A bundle of wires, 4.6 mm thick, runs along the axis of a robot joint and twists as the joint turns; just behind the motor it must be held still, so that the twist never reaches the plugs. The holder mounts on the rear face of a 90 mm round circuit board, centred on the axis, where an M3 screw and a 2.5 mm pin are available at a radius of 41.5 mm, 11° apart. The bundle is to be fixed with a cable tie on the axis, 10 mm behind the board, against a pull of 5 N in any direction, and 2,000 holders are needed a year.

The load is small and the shape is an arm from the rim to the centre, so a laser-cut strip with one bend does the job without tooling. 5052-H32 takes a bend radius equal to its 1.5 mm thickness.

The foot uses both screw and pin, so the arm can't swing. From it, a beam 3.5 mm high stands on edge and runs 4.5 mm clear of the board. A sideways pull of 5 N, 36 mm from the root, gives 5 × 36 / 1.31 = 137 MPa, below the sheet's yield of about 195 MPa.

The upright face lies 2.3 mm off the axis, half the bundle's thickness, so the wires stay central. At the tie the strip narrows to 3.6 mm between wider ends, which keep the tie from slipping off.

The model, in FreeCAD:

```python
"""Large cable bracket. It reaches over the drive board to the axis, where the harness is tied to its waist."""

import math

import FreeCAD as App
import Part
from FreeCAD import Vector

CLEAR = {2.5: 2.9, 3: 3.4, 4: 4.5, 5: 5.5, 6: 6.6, 8: 9}  # ISO 273 medium
REARS = {
    "large": dict(screw=(3, 83), board=90),
    "small": dict(screw=(2.5, 65.5), board=72),
}
BOARD_PIN = 2.5
BOARD_PIN_WAY = 11
BRACKET_T, BRACKET_CLOCK, BRACKET_BEAM, BRACKET_TIE = 1.5, 6.5, (4.5, 8), 10  # the beam's two edges and the tie stand so far from the board
BUNDLE_R = 2.3  # of the wires through a drive


def polar(r, angle):
    return r * math.cos(math.radians(angle)), r * math.sin(math.radians(angle))


def bracket_sizes(r):
    """The cable bracket's foot as (x, y), its holes as (x, y, d), and its upright arm as (x, z), each from the bend round to the bend."""
    screw, pcd = r["screw"]
    inner, outer, start, (low, high) = pcd / 2 - 5.5, r["board"] / 2 - 0.5, BRACKET_T - BUNDLE_R, BRACKET_BEAM
    holes = [(*polar(pcd / 2, BRACKET_CLOCK + angle), d) for angle, d in ((0, CLEAR[screw]), (BOARD_PIN_WAY, BOARD_PIN + 0.2))]
    end, head = round(holes[1][1] + 3), BRACKET_TIE + 2
    foot = [(outer, start), (outer, 5), (outer - 2.2, end), (inner, end), (inner, start)]
    arm = [(inner, 2 * BRACKET_T), (inner, low), (-3, low), (-3, high), (-1.8, high), (-1.8, head), (-3, head), (-3, head + 1.6), (3, head + 1.6), (3, head),
           (1.8, head), (1.8, high), (outer, high), (outer, 2 * BRACKET_T)]
    return foot, holes, arm, start, inner, outer


def polygon_face(points):
    return Part.Face(Part.makePolygon(points + points[:1]))


name = "large"

foot, holes, arm, start, inner, outer = bracket_sizes(REARS[name])

foot_plate = polygon_face([Vector(x, y, 0) for x, y in foot]).extrude(Vector(0, 0, BRACKET_T))
for x, y, d in holes:
    foot_plate = foot_plate.cut(Part.makeCylinder(d / 2, BRACKET_T + 2, Vector(x, y, -1)))


def bend_point(r, angle):
    """A point of the bend's profile, the angle counted from straight down towards -y."""
    a = math.radians(angle)
    return Vector(inner, start - r * math.sin(a), 2 * BRACKET_T - r * math.cos(a))


r_out, r_in = 2 * BRACKET_T, BRACKET_T
bend_profile = Part.Wire([
    Part.Arc(bend_point(r_out, 0), bend_point(r_out, 45), bend_point(r_out, 90)).toShape(),
    Part.LineSegment(bend_point(r_out, 90), bend_point(r_in, 90)).toShape(),
    Part.Arc(bend_point(r_in, 90), bend_point(r_in, 45), bend_point(r_in, 0)).toShape(),
    Part.LineSegment(bend_point(r_in, 0), bend_point(r_out, 0)).toShape(),
])
bend = Part.Face(bend_profile).extrude(Vector(outer - inner, 0, 0))

upright = polygon_face([Vector(x, -BUNDLE_R, z) for x, z in arm]).extrude(Vector(0, -BRACKET_T, 0))

result = foot_plate.multiFuse([bend, upright]).removeSplitter()
Part.show(result)
```
